Two rubber stops end the return of a gym's fly arms, and this part carries them on top of a 50 mm wide steel cross bar. The stops lie fore and aft, 50 mm to each side of the bar's middle and 26 mm above its top, with their faces level with the bar's rear edge. Each is 25 mm of rubber on an M10 stud 40 mm long, screwed through a weld nut 8 mm high and locked by a nut of 8.4 mm; a few millimetres of adjustment are wanted. An arm can press on its stop with 1.4 kN, forwards. The arms' hubs, 50 mm across, stand 150 mm to each side of the middle. One per machine, 2,000 a year.

I make it an angle, laser cut from 4 mm S235 and bent once, with an inside radius of one thickness. The lower leg is 50 mm wide, so it covers the bar and can be welded along both edges. The upright leg stands at the bar's front edge. That leaves room behind it for the weld nut, the lock nut and 4.6 mm of adjustment before the rubber.

The force acts 22 mm above the lower leg: 1.4 kN x 22 mm = 31 N·m. From the 17 mm wide weld nut it spreads at about 45° to each side, so 17 + 2 x 22 = 61 mm of the plate's length carry it at the bend. That bends the 4 mm plate at about 190 MPa; S235 yields at 235 MPa, so it holds. The 180 mm length takes in the full 61 mm for both stops. At 180 mm the angle also stays 35 mm clear of each hub. The two 12.5 mm holes centre the weld nuts and lie well above the bend.

The model, in OpenSCAD:

```openscad
// Stop angle: x to the rear, y up, z along the bar from its middle.
//
// The origin is the inside corner before rounding, 4 mm above the bar's top and 4 mm behind its front edge.

$fn = 96;

CLEVIS = 4;
NUT_HOLE = [[10, 12.5], [12, 14.8], [16, 18.8]];
CAM_RISE = 26;
PEC_STOP_X = 50;

x = 46;
y = 41;
radius = 1.5 * CLEVIS;  // centre line of the bend
length = 180;

// quarter of the bend, from angle a to angle b
function bend(r, a, b) =
    let (c = radius - CLEVIS / 2, n = $fn / 4)
    [for (i = [0:n]) let (t = a + (b - a) * i / n) [c + r * cos(t), c + r * sin(t)]];

module angle() {
    linear_extrude(height = length, center = true)
        polygon(concat(
            [[x, -CLEVIS], [x, 0]],
            // inside and outside of the bend
            bend(radius - CLEVIS / 2, 270, 180),
            [[0, y], [-CLEVIS, y]],
            bend(radius + CLEVIS / 2, 180, 270)
        ));
}

module cross_holes() {
    for (z = [-PEC_STOP_X, PEC_STOP_X])
        translate([0, CAM_RISE - CLEVIS, z])
            rotate([0, 90, 0])
                cylinder(d = lookup(10, NUT_HOLE), h = 4 * CLEVIS, center = true);
}

difference() {
    angle();
    cross_holes();
}
```
